- Joins a shaker's tray to its crank. It circles with the tray at 1.5 mm radius, 1.6 at most, and up to 1500 rpm, without turning.
- Datum: centre of the tray's flat underside; depths are measured downward.
- Bearing 6002, sealed (15 x 32 x 9 mm), with its upper face at 2 mm. The crank's pin pulls it sideways with 90 N, and the pull's direction goes round once a turn.
- The pin ends at 2 mm depth. A 21.5 mm collar turns below the bearing.
- Through the 2.5 mm tray come four M4 screws at 40 mm radius and four M4 posts at 28.5 mm, all on the x and y axes. Screws reach 5 mm deep, posts 5.5 mm.
- Fixed parts: a ring of 100 mm bore from 4 to 9 mm depth, then a cover with a 50 mm hole.
- A counterweight turns at 17.5 mm depth.
- 1,000 a year.

The pull travels round the bearing's outer ring, and a loose ring would creep in its seat. So the seat is 32 N7, a press fit, and a circlip in a 33.7 mm groove backs it up. Seat and shoulder are turned in one chucking, which keeps the bearing square to its bore.

I turn the part from 6061-T6 bar because it moves with the tray. Its 40 cm³ would weigh 0.21 kg more in steel, and at 157² x 0.0015 = 37 m/s² that adds 8 N of unbalance.

The flange is 6 mm thick, so the posts' threads end 0.5 mm inside it. At 92 mm diameter it leaves 6 mm outside the screw centres and clears the fixed ring by 2.4 mm as it circles.

The boss is 42 mm across: 5 mm of wall round the bearing, and 2.4 mm of running clearance in the cover's hole. It ends at 15.5 mm, 2 mm above the counterweight, with 3.2 mm of metal below the groove.

The part in CadQuery (millimetres):

```python
"""Crank housing."""

import cadquery as cq

TRAY_Z = 104
POST_R = 28.5
HUB_SCREW_R = 40
DIAMOND = [(1, 0), (0, 1), (-1, 0), (0, -1)]
POSTS = [(POST_R * x, POST_R * y) for x, y in DIAMOND]
HUB_SCREWS = [(HUB_SCREW_R * x, HUB_SCREW_R * y) for x, y in DIAMOND]
LEAD_IN = 0.5
SEAT_D = 31.98
BEARING_W = 9
BEARING_Z = 93
GROOVE_D = 33.7
GROOVE_W = 1.3
HOUSING_D, HOUSING_T, BOSS_D, BOSS_Z, SHOULDER_D = 92, 6, 42, 88.5, 28

seat = BEARING_Z - TRAY_Z
boss = cq.Workplane("XY").circle(BOSS_D / 2).extrude(BOSS_Z - TRAY_Z)
bearing = (
    cq.Workplane("XY", origin=(0, 0, seat + BEARING_W))
    .circle(SEAT_D / 2)
    .extrude(BOSS_Z - TRAY_Z)
)
groove = cq.Workplane("XY", origin=(0, 0, seat)).circle(GROOVE_D / 2).extrude(-GROOVE_W)

housing = (
    cq.Workplane("XY")
    .circle(HOUSING_D / 2)
    .extrude(-HOUSING_T)
    .union(boss)
    .faces(">Z")
    .workplane(origin=(0, 0, 0))
    .hole(SHOULDER_D)
    .cut(bearing)
    .faces("<Z")
    .edges(cq.selectors.RadiusNthSelector(0))
    .chamfer(LEAD_IN)
    .cut(groove)
    .faces(">Z")
    .workplane(origin=(0, 0, 0))
    .pushPoints(POSTS + HUB_SCREWS)
    .hole(4)
)

result = housing
```
